Inside a gas flow controller (5 to 50 °C, 2,000 a year), an upright circuit card needs a support that grounds it to the aluminium sensor base below and anchors the valve coil's leads. In mm from the base's centreline, its top and the card's front face, M3 screws enter the base at ±10, 7.7 forward, and the card (1.6 thick, lower edge 21 up) at ±10, 25.5 up; three sensor leads come forward through its centreline, 28 up, and loop to pads at 34; the coil leads' grommet (neck 5, groove 1.5, behind a plug) sits 19 to 20.5 left, 7.3 back and 9 up, with a 2.5 wide cable tie 18.8 back, 16 up. Allow 40 N up or down on the card, 2 N for each of 20 contacts, and clear a 24 wide can 0.8 back and cover walls 22.7 sideways and 11.9 forward.

The card needs a conducting stand and the coil's leads an anchor. One piece of 1.5 mm 5052-H32 aluminium sheet, laser-cut and bent twice, does both. Left bare, it carries the ground, and its thickness fits the grommet's groove.

The foot runs forward, because the can stands only 0.8 mm behind. Unplugging bends it most: 40 N x 8.5 mm over the 8.7 mm³ left at the screw holes is 39 MPa, well within the alloy's strength.

The upright's 4.2 mm holes take clinch nuts, as 1.5 mm of sheet holds only three M3 threads. An 8 mm notch, open at the top, lets the sensor leads loop up to their pads.

A side tab starts 4 mm up, clear of the foot's bend, and turns back. Its 5 mm grommet seat has a 4 mm mouth at the back, so the grommet snaps in behind its plug. Beyond it, a 4 mm hole leaves a 3 mm bar for the cable tie.

The part in build123d (millimetres):

```python
"""Bracket. The origin is the heel, under the face that carries the board."""

from build123d import *

M3_CLEAR = 3.4
BLOCK_W = 39.5  # outside depth of the cover
COVER_T = 1
BOARD_T = 1.6
BOARD_Y = -6
BOARD_Z = 29
BOARD_SCREW_PITCH = 20
BOARD_SCREW_Y = 4.5
RELIEF_Y = 7
RELIEF_NOTCH_W = 8
BRACKET_L, BRACKET_H, BRACKET_T, BRACKET_R, CLINCH_HOLE = 30, 30.5, 1.5, 1.5, 4.2
GROMMET_X, GROMMET_Y, GROMMET_Z, GROMMET_HOLE = -20.5, 0.5, 17, 5  # on a tab of the bracket, clear of the cover
TAB_W, TAB_R, TAB_MOUTH, TAB_JAW = 16, 1, 4, 5  # the grommet's hole is open to the back, so the coil's plug passes no hole
STRAP_Y, STRAP_Z, STRAP_HOLE, STRAP_BAR = 12, 24, 4, 3  # the tab ends in a bar for the cable tie
BASE_H = 8
BASE_PLAY = 0.15
BASE_W = BLOCK_W - 2 * (COVER_T + BASE_PLAY)
BASE_SCREWS = (20, 29)
BRACKET_FOOT = BASE_W / 2 + BOARD_Y - BOARD_T / 2
FOOT_HOLE_Y = (BASE_W - BASE_SCREWS[1]) / 2 - BRACKET_FOOT
CLINCH_Z = BOARD_Z + BOARD_SCREW_Y - BASE_H
RELIEF_Z = BOARD_Z + RELIEF_Y
TAB_HOLE_Y, TAB_Z = GROMMET_Y - BOARD_Y + BOARD_T / 2, GROMMET_Z - BASE_H
TAB_L = STRAP_Y + STRAP_BAR / 2 - BOARD_Y + BOARD_T / 2
STRAP_HOLE_Y = TAB_L - STRAP_BAR - STRAP_HOLE / 2

with BuildPart() as bracket:
    with BuildSketch(Plane.YZ) as side:
        Rectangle(BRACKET_FOOT, BRACKET_H, align=(Align.MAX, Align.MIN))
        with Locations((-BRACKET_T, BRACKET_T)):
            Rectangle(BRACKET_FOOT, BRACKET_H, align=(Align.MAX, Align.MIN), mode=Mode.SUBTRACT)
        fillet(side.vertices().sort_by_distance((-BRACKET_T, BRACKET_T, 0))[0], BRACKET_R)
        fillet(side.vertices().sort_by_distance((0, 0, 0))[0], BRACKET_R + BRACKET_T)
    extrude(amount=BRACKET_L / 2, both=True)
    with BuildSketch(Plane.XY.offset(TAB_Z - TAB_JAW)) as tab:
        inner = GROMMET_X + BRACKET_T
        Polygon((0, -BRACKET_T), (0, 0), (inner, 0), (inner, TAB_L), (GROMMET_X, TAB_L), (GROMMET_X, -BRACKET_T), align=None)
        fillet(tab.vertices().sort_by_distance((inner, 0, 0))[0], BRACKET_R)
        fillet(tab.vertices().sort_by_distance((GROMMET_X, -BRACKET_T, 0))[0], BRACKET_R + BRACKET_T)
    extrude(amount=TAB_W)
    with BuildSketch(Plane.YZ.offset(GROMMET_X)):
        with Locations((TAB_HOLE_Y, TAB_Z)):
            Circle(GROMMET_HOLE / 2)
            Rectangle(TAB_L, TAB_MOUTH, align=(Align.MIN, Align.CENTER))
        with Locations((TAB_HOLE_Y + TAB_JAW, TAB_Z)):
            Rectangle(TAB_L, TAB_JAW, align=(Align.MIN, Align.MAX))
        with Locations((STRAP_HOLE_Y, STRAP_Z - BASE_H)):
            Circle(STRAP_HOLE / 2)
    extrude(amount=BRACKET_T, mode=Mode.SUBTRACT)
    fillet(bracket.edges().filter_by(Axis.X).sort_by(Axis.Y)[-4:], TAB_R)
    with BuildSketch(Plane.XZ):
        SlotCenterPoint((0, BRACKET_H), (0, RELIEF_Z - BASE_H), RELIEF_NOTCH_W)
    extrude(amount=BRACKET_T, mode=Mode.SUBTRACT)
    with Locations((0, FOOT_HOLE_Y)), GridLocations(BASE_SCREWS[0], 0, 2, 1):
        Hole(M3_CLEAR / 2)
    with Locations(Plane.XZ * Pos(0, CLINCH_Z)), GridLocations(BOARD_SCREW_PITCH, 0, 2, 1):
        Hole(CLINCH_HOLE / 2)

result = bracket.part
```
